The rear part of a laser marking head needs a removable cover that keeps dust off the optics and screens stray laser light. It closes over a base plate 174 mm wide and 12 mm thick, and continues the outline of a nose piece in front, 180 mm wide and 112 mm high from the base's underside, with square top edges. The space to cover runs 295 mm back from the nose. M3 threads in the base's sides lie 6 mm up, at 30, 150 and 265 mm behind the nose. At the back a fixed end wall, 173 mm wide with its top at 108.5 mm and its top corners cut off by 3 mm, closes the opening; leads inside reach 98 mm. The head hangs at arm height, so nothing should catch a sleeve. Build 12 a year.

Nose, base and end wall already close front, bottom and rear, so the cover is a plain channel: two sides and a top, with two bends. It lifts straight off once six screws are out, without disturbing any lead.

The 180 mm outline over a 174 mm base leaves exactly 3 mm a side, so the sheet is 3 mm thick and its walls lie against the base. Aluminium 5052-H32 folds at an inside radius of 3 mm without cracking, stops the beam's scatter, and keeps the cover near 1 kg.

The ceiling comes to 109 mm, 0.5 mm over the end wall and 11 mm over the leads. The length is 294.6 mm, which leaves a 0.4 mm joint at the nose. Countersunk holes bring the M3 heads flush, and 3 mm of sheet is thick enough to hold the whole countersink.

By itself the cover neither screens the light nor keeps dust out: the joint at the nose is a straight slit 0.4 mm wide, and round the bare end wall there is a gap of 0.5 mm, 1.6 mm at the cut corners. The nose's designer is therefore asked to glue a U of 1 mm black anodised aluminium inside the nose, 20 mm wide, so that it reaches 10 mm under the cover. It stands on the base, 96.5 mm high and 173 mm across, with its corners bent to 2.5 mm in radius outside, so the cover clears it by 0.5 mm all round and still lifts straight off; the nose comes off only after the cover. Black glue fills the same 0.5 mm between U and nose, and the 1.7 mm in the nose's square inside corners.

At assembly, black foam tape 1 mm thick goes round the U where it lies under the cover, and round the end wall's edge, doubled at the cut corners. The 0.5 mm gaps squeeze it to half its thickness, and the 1.6 mm ones squeeze the double layer from 2 mm. The tape has a smooth skin, so that the cover's sides slide down over it without peeling it off.

The bends are 6 mm in radius outside, so at the joint square top edges on the nose stand 2.5 mm proud of them and can catch a sleeve. The nose's designer is therefore asked to round those edges to 6 mm as well, which leaves 1.8 mm of the nose's 3 mm wall at the corner.

The model, in build123d, shows the cover alone; the U and the rounded edges belong to the nose, and the tape goes on at assembly:

```python
"""Head cover. The origin lies on the base's underside, in the middle of its width; y runs to the back, and the nose ends at y = 60."""

from functools import cache
from build123d import *

CLEAR = {3: 3.4, 4: 4.5, 5: 5.5, 6: 6.6, 8: 9, 10: 11}
HEAD_W, HEAD_L, HEAD_H, HEAD_FRONT, SHELL_T = 180, 430, 112, -75, 3
HEAD_BACK = HEAD_FRONT + HEAD_L
NOSE_END = 60
HEAD_BASE_T = 12
COVER_SCREW_Y = (90, 210, 325)
LEFT, RIGHT = Rot(0, -90, 0), Rot(0, 90, 0)


def spots(way, xs=0, ys=0, zs=0):
    """A grid of places whose z axes point out of the face."""
    xs, ys, zs = (v if isinstance(v, (list, tuple)) else [v] for v in (xs, ys, zs))
    return [Pos(x, y, z) * way for x in xs for y in ys for z in zs]


def countersink(places, m, depth):
    with Locations(*places):
        CounterSinkHole(CLEAR[m] / 2, 1.12 * m, depth, 90)


def bent(points, t, plane):
    """The section of sheet that is bent along these mid-thickness points, inside radius t."""
    with BuildSketch(plane) as sketch:
        with BuildLine():
            FilletPolyline(*points, radius=1.5 * t)
        trace(line_width=t)
    return sketch.sketch


def mirrored(half):
    return [*half, *[(-u, v) for u, v in reversed(half)]]


def facing(y):
    """The XZ plane at y; it looks to the front."""
    return Plane.XZ.offset(-y)


def side_screws(w, ys, zs):
    return spots(LEFT, -w / 2, ys, zs) + spots(RIGHT, w / 2, ys, zs)


HEAD_COVER_SCREWS = side_screws(HEAD_W, COVER_SCREW_Y, HEAD_BASE_T / 2)


@cache
def make_head_cover():
    x, z, length = (HEAD_W - SHELL_T) / 2, HEAD_H - SHELL_T / 2, HEAD_BACK - NOSE_END - 0.4
    with BuildPart() as cover:
        extrude(bent(mirrored([(x, 0), (x, z)]), SHELL_T, facing(HEAD_BACK)), length)
        countersink(HEAD_COVER_SCREWS, 3, SHELL_T)
    return cover.part


result = make_head_cover()
```
